- Job: the inlet end of a seamless air bellows that curls a finger when it lengthens and straightens it when it shortens. Further cells of the same shape follow.
- Datum: bellows axis, X = 0 at the middle of the first guide band.
- Guide bands: soft plastic, bore 11.6 mm, each 6 mm long, at X = 0 and every 20 mm. They must grip the bellows and stretch over it in assembly.
- Carrier strip: its face lies 11.5 mm below the axis. The next finger's axis is 25 mm away.
- Inlet: a stiff polyethylene bung, 11.3 mm in diameter, is spin-welded in from X = −3 to 3. Its 17 mm flange bears on the first band at X = −3 and holds the inlet there under vacuum.
- Air: +100 kPa and −60 kPa, relief at 150 kPa. At least 18 N of thrust at +100 kPa.
- Six cells together lengthen by 57 mm.
- Five per glove, 100,000 a year.

Stroke must come from unfolding, since a smooth wall would use up the thrust in stretching. Blow moulding gives a thin folded body without a seam, and a soft LDPE grade with vinyl acetate bends easily and welds to the polyethylene bung.

Crests of 20 mm leave 1.5 mm to the strip. With 12 mm roots and a 0.5 mm wall the mean circle is 15.5 mm: 189 mm² gives 18.9 N at 100 kPa.

Between two bands 14 mm are free, which take four folds at 3.5 mm pitch. Each holds about 9.4 mm of wall, so a cell stores over 20 mm of stroke against the 9.5 mm that is its share.

The plain necks are 12 mm outside, 0.4 mm over the bands' bore, so they are gripped, and the folds bear on the bands' faces and take the thrust. The inlet neck is drawn 11 mm inside, but with the 0.7 mm of wall or more that a blown neck keeps it would come out at 10.6 mm or less, and the bung would be at least 0.7 mm oversize. So the blow pin must size this neck to 11 mm over its whole 6 mm. The bung's 0.3 mm oversize then melts into the weld, and the bung backs the thinner wall against the vacuum.

The part in CadQuery (millimetres):

```python
"""Root bellows."""

import math
import cadquery as cq

CREST_D, ROOT_D, FOLDS = 20, 12, 4
FOLD_R = 0.3  # inside each bend
BELLOWS_WALL = 0.5  # drawn even; the necks are blown out less and keep 0.7 or more, which stands the vacuum; only the inlet neck is sized to this wall, by the blow pin
BAND_L = 6
PITCH = 20


def folds(wall=0.0):
    """The corrugated body, or with a wall the room inside it."""
    step, neck = (PITCH - BAND_L) / FOLDS, ROOT_D / 2 - wall
    root_r, crest_r = FOLD_R + wall, FOLD_R + BELLOWS_WALL - wall
    low, high = ROOT_D / 2 + FOLD_R, CREST_D / 2 - FOLD_R - BELLOWS_WALL  # the bends' centres
    flank = math.atan2(high - low, step / 2) + math.asin((root_r + crest_r) / math.hypot(high - low, step / 2))
    sin, cos, inlet = math.sin(flank), math.cos(flank), -BAND_L / 2

    body = cq.Workplane("XY").moveTo(inlet, 0).lineTo(inlet, neck).lineTo(BAND_L / 2, neck)
    for fold in range(FOLDS):
        x = BAND_L / 2 + fold * step
        body = (
            body.radiusArc((x + root_r * sin, low - root_r * cos), -root_r)
            .lineTo(x + step / 2 - crest_r * sin, high + crest_r * cos)
            .radiusArc((x + step / 2 + crest_r * sin, high + crest_r * cos), crest_r)
            .lineTo(x + step - root_r * sin, low - root_r * cos)
        )
    return (
        body.radiusArc((PITCH - BAND_L / 2, neck), -root_r)
        .lineTo(PITCH, neck)
        .lineTo(PITCH, 0)
        .close()
        .revolve(360, (0, 0, 0), (1, 0, 0))
    )


result = folds().cut(folds(BELLOWS_WALL))
```
